A drone's battery is changed by hand through a 180 mm round opening in its hub, and this piece closes the opening and holds the 1.4 kg pack down. Heights are from the ground. The surrounding skin is a dome of 170 mm radius with its apex at 451. Under the opening's edge runs a ledge of 86 mm inside radius, its underside at 420.6. An M4 threaded post stands 80 mm behind the centre, its top at 422, with a 0.8 mm retaining washer on it for a thumb screw, M4 x 12 with a 16 mm head. The pack's top, 132 x 78 mm, lies flat at 430 but for a lead outlet, 22 mm wide, 12 long and 8 high, 14 mm ahead of the centre. From it two 6.5 mm leads run to the rear, 6.5 mm either side of the middle, and arch up to 443. Three silicone buffers, 12 mm across, 14 long and tapped M5, are to press on the flat, clear of outlet and leads. It must open without tools, outdoors. The yearly need is 100.

One hand has to open it, so the front hooks and only the rear is screwed. Two tongues, 2.5 mm thick, reach 3 mm under the ledge with 0.3 mm of play. They let the lid tip slightly and draw back.

At the rear an 18 mm pocket sinks the thumb screw's seat to 427.5 and leaves the top of its knurled disc above the skin for the fingers. The boss below ends on the retaining washer, which keeps the screw captive.

Three bosses at radius 35 end at 443. A 14 mm buffer then reaches 429, 1 mm into the pack's place, and that squeeze holds the pack. Each boss is 5 mm thick under its M5 screw.

Sintered PA12, painted, forms hooks, pocket and 2 mm domed skin in one piece. The rim leaves a 0.5 mm seam.

The model, in FreeCAD:

```python
"""Lid."""

import math
import FreeCAD as App
import Part
from FreeCAD import Vector

CLEAR = {2: 2.4, 2.5: 2.9, 3: 3.4, 4: 4.5, 5: 5.5}  # clearance holes
ARM_Z = 380.5  # the arm's axis in the middle of its clamp
CLAMP_H = 19.5
HUB_TOP, HUB_WALL = 451, 2
HUB_R = 170
LID_R = 90
SEAM = 0.5
LEDGE_R = 86
CROWN_R, CROWN_H = 24, 2
CROWN_SCREWS, CROWN_SCREW_R, LID_BOSS_D, LID_BOSS_Z = (60, 180, 300), 35, 11, 448
TONGUES, TONGUE_ARC, TONGUE_T, TONGUE_REACH, TONGUE_PLAY = (246, 294), 8, 2.5, 3, 0.3  # hook the lid's front under the ledge
LATCH_Y, LATCH_SEAT, LATCH_POCKET, LID_POST_H, LID_WASHER_T = 80, 427.5, 18, 20, 0.8  # a thumb screw holds the lid's rear
SHELL_BOSS_D = 10
PLATE_T = 2
LOWER_Z, UPPER_Z = ARM_Z - CLAMP_H - PLATE_T, ARM_Z + CLAMP_H
FLOOR_Z = UPPER_Z + PLATE_T
BATTERY_SIZE = (132, 78, 67)
PAD_SIZE = (110, 74, 2)
BATTERY_Z = LOWER_Z + PLATE_T + PAD_SIZE[2]
BATTERY_TOP = BATTERY_Z + BATTERY_SIZE[2]
BUFFER_H = 14
BUFFER_SQUEEZE = 1
BUFFER_Z = BATTERY_TOP - BUFFER_SQUEEZE + BUFFER_H
ORIGIN, UP = Vector(0, 0, 0), Vector(0, 0, 1)


def polar(radius, angle):
    return radius * math.cos(math.radians(angle)), radius * math.sin(math.radians(angle))


def outline(points):
    """A closed face in the XZ plane through (x, z) points; a third number is the radius of the arc that ends there, positive when clockwise."""
    edges = []
    for a, b in zip(points, [*points[1:], points[0]]):
        start, end = Vector(a[0], 0, a[1]), Vector(b[0], 0, b[1])
        if len(b) == 3:
            chord = end - start
            size = abs(b[2])
            rise = math.copysign(size - math.sqrt(size ** 2 - chord.Length ** 2 / 4), b[2])
            side = Vector(-chord.z, 0, chord.x) * (rise / chord.Length)
            edges.append(Part.Arc(start, (start + end) * 0.5 + side, end).toShape())
        else:
            edges.append(Part.LineSegment(start, end).toShape())
    return Part.Face(Part.Wire(edges))


def uprights(places, d, z0, z1):
    """Upright cylinders from z0 to z1."""
    return [Part.makeCylinder(d / 2, z1 - z0, Vector(x, y, z0)) for x, y in places]


LID_HOLES = [polar(CROWN_SCREW_R, a) for a in CROWN_SCREWS]


def hub_line(inset, r):
    """The point at radius r on the top of the skin, inset below the outside."""
    return r, HUB_TOP - HUB_R + math.sqrt((HUB_R - inset) ** 2 - r ** 2)


LEDGE_Z = hub_line(HUB_WALL, LID_R)[1] - SEAM / 2

edge = LID_R - SEAM
crown, latch = hub_line(0, CROWN_R), [(0, LATCH_Y)]
hook, stem, tip = LEDGE_Z - HUB_WALL - TONGUE_PLAY, LEDGE_R - SEAM, LEDGE_R + TONGUE_REACH

tongue = outline([(stem - 3.5, hook - TONGUE_T), (tip, hook - TONGUE_T), (tip, hook - 0.8), (tip - 1.2, hook),
                  (stem, hook), (stem, HUB_TOP), (stem - 3.5, HUB_TOP)])
tongues = [tongue.rotated(ORIGIN, UP, angle - TONGUE_ARC / 2).revolve(ORIGIN, UP, TONGUE_ARC) for angle in TONGUES]
latch_z = FLOOR_Z + LID_POST_H + LID_WASHER_T
fittings = tongues[0].multiFuse(
    tongues[1:]
    + uprights(latch, LATCH_POCKET + 2 * HUB_WALL, LATCH_SEAT - HUB_WALL, LATCH_SEAT - HUB_WALL + LATCH_POCKET)
    + uprights(latch, SHELL_BOSS_D, latch_z, latch_z + LATCH_POCKET)
    + uprights(LID_HOLES, LID_BOSS_D + 2 * HUB_WALL, BUFFER_Z, LID_BOSS_Z))
# the fittings end halfway through the skin
fittings = fittings.common(Part.makeSphere(HUB_R - HUB_WALL / 2, Vector(0, 0, HUB_TOP - HUB_R)))

skin = outline([(0, HUB_TOP - HUB_WALL), (0, HUB_TOP + CROWN_H), (CROWN_R - 0.6, crown[1] + CROWN_H - 0.3, 150),
                (CROWN_R, crown[1] + CROWN_H - 1), crown, (*hub_line(0, edge), HUB_R), hub_line(HUB_WALL, edge),
                (*hub_line(HUB_WALL, CROWN_R), HUB_WALL - HUB_R)])
lid = skin.revolve(ORIGIN, UP, 360)
lid = lid.multiFuse(fittings.Solids + uprights(LID_HOLES, LID_BOSS_D, BUFFER_Z, LID_BOSS_Z)).removeSplitter()
for holes in (uprights(LID_HOLES, LID_BOSS_D + 0.4, LID_BOSS_Z, HUB_TOP),
              uprights(LID_HOLES, CLEAR[5], BUFFER_Z, HUB_TOP),
              uprights(latch, LATCH_POCKET, LATCH_SEAT, HUB_TOP),
              uprights(latch, CLEAR[4], FLOOR_Z, LATCH_SEAT)):
    lid = lid.cut(holes)

result = lid.removeSplitter()
Part.show(result)
```
